- Front plate of a carriage that rolls along a beam 40 mm high; it carries a tool head.
- Datum: the beam's axis at the carriage's middle, y up. The plate's rear face is 2.5 mm from the beam.
- Upper wheel bolts, M5: x ±62, y 28.75.
- Lower wheel bolts sit in adjusting bushes with 9 mm spigots, centred at x ±62.75, y -28.75.
- Head: two slotted uprights, 20 mm wide, at x ±38, from y -95 to 155. They take M5 slot nuts at any height, screwed from behind.
- A motor behind the beam has M3 screws at x ±15.5, y 59.5 and 90.5; a key must reach them from the front.
- At the ends of travel, posts stand 63 mm from the middle, up to y -52.
- Load: 33 N of head, 70 mm ahead, and 20 N at 109 mm.
- 20 a year.

The plate is flat and full of holes, and 20 a year justify no tool, so it is laser-cut from 6 mm acrylic.

The 2.5 mm gap to the beam leaves no room for screw heads. The head's four screws therefore sit above and below the beam, at y 88 and -70. That spread of 158 mm also suits the load: 33 × 0.07 + 20 × 0.109 = 4.5 N m makes only 28 N of pull, shared by two screws.

Reaching down to y -90 brings the plate between the posts. Its lower part is 112 mm wide and passes them by 7 mm. Above them it widens to 150 mm to hold the wheel bolts.

Lower bolt holes are 9.2 mm, so the adjusting bushes turn freely. Four 11 mm holes let a key through to the motor's screws. All corners have a 6 mm radius, since acrylic cracks from sharp inner corners.

The model, in build123d:

```python
"""X front plate. x starts at the carriage's middle, y at the beam's axis, z at the plate's front face.
With the head's sliding part lowered, a key reaches the motor's screws through four holes."""

from build123d import *

SIDES = (-1, 1)
CLEAR = {3: 3.4, 4: 4.5, 5: 5.5}
CELL = 20
SLOT_MOUTH = 6.2
SLOT_VEE = 0.9
WHEEL_D = 21.5
WHEEL_W = 8
WHEEL_EDGE = 2
WHEEL_SINK = SLOT_VEE + SLOT_MOUTH / 2 - (WHEEL_W / 2 - WHEEL_EDGE)
WHEEL_ROW = CELL + WHEEL_D / 2 - WHEEL_SINK
THROW = 0.75
ECCENTRIC_D = 9
ECCENTRIC_PLAY = 0.2
PLATE_T, PLATE_R = 6, 6
X_WHEEL, X_MOTOR_UP = 62, 75  # the X motor is behind the head
X_REAR_LOW = -40
X_PLATE_TOP = 102
X_FRONT_EDGE = [(56, -90), (56, -50), (75, X_REAR_LOW), (75, X_PLATE_TOP)]  # narrow where it passes the posts
HEAD_SCREW_UP, KEY_HOLE_D = (-70, 88), 11
MOTOR_HOLES = 31
PILOT_HOLE = 22.5
UPRIGHT_X = 38


def mirrored(half):
    """A closed outline from its right half."""
    return half + [(-x, y) for x, y in reversed(half)]


MOTOR_PATTERN = [(x * MOTOR_HOLES / 2, y * MOTOR_HOLES / 2) for x in SIDES for y in SIDES]
outline = X_FRONT_EDGE
top = X_WHEEL
low = X_WHEEL
motor_up = None
holes = [(UPRIGHT_X, y) for y in HEAD_SCREW_UP]
key_holes = [(x, X_MOTOR_UP + y) for x, y in MOTOR_PATTERN if x > 0]

with BuildPart() as part:
    with BuildSketch() as flat:
        Polygon(*mirrored(outline), align=None)
        fillet(flat.vertices(), PLATE_R)
        with Locations(*[(side * x, y) for side in SIDES for x, y in [(top, WHEEL_ROW), *holes]]):
            Circle(CLEAR[5] / 2, mode=Mode.SUBTRACT)
        with Locations(*[(side * (low + THROW), -WHEEL_ROW) for side in SIDES]):
            Circle((ECCENTRIC_D + ECCENTRIC_PLAY) / 2, mode=Mode.SUBTRACT)
        for x, y in key_holes:
            with Locations((-x, y), (x, y)):
                Circle(KEY_HOLE_D / 2, mode=Mode.SUBTRACT)
        if motor_up:
            with Locations((0, motor_up)):
                Circle(PILOT_HOLE / 2, mode=Mode.SUBTRACT)
                with Locations(*MOTOR_PATTERN):
                    Circle(CLEAR[3] / 2, mode=Mode.SUBTRACT)
    extrude(amount=PLATE_T)

result = part.part
```
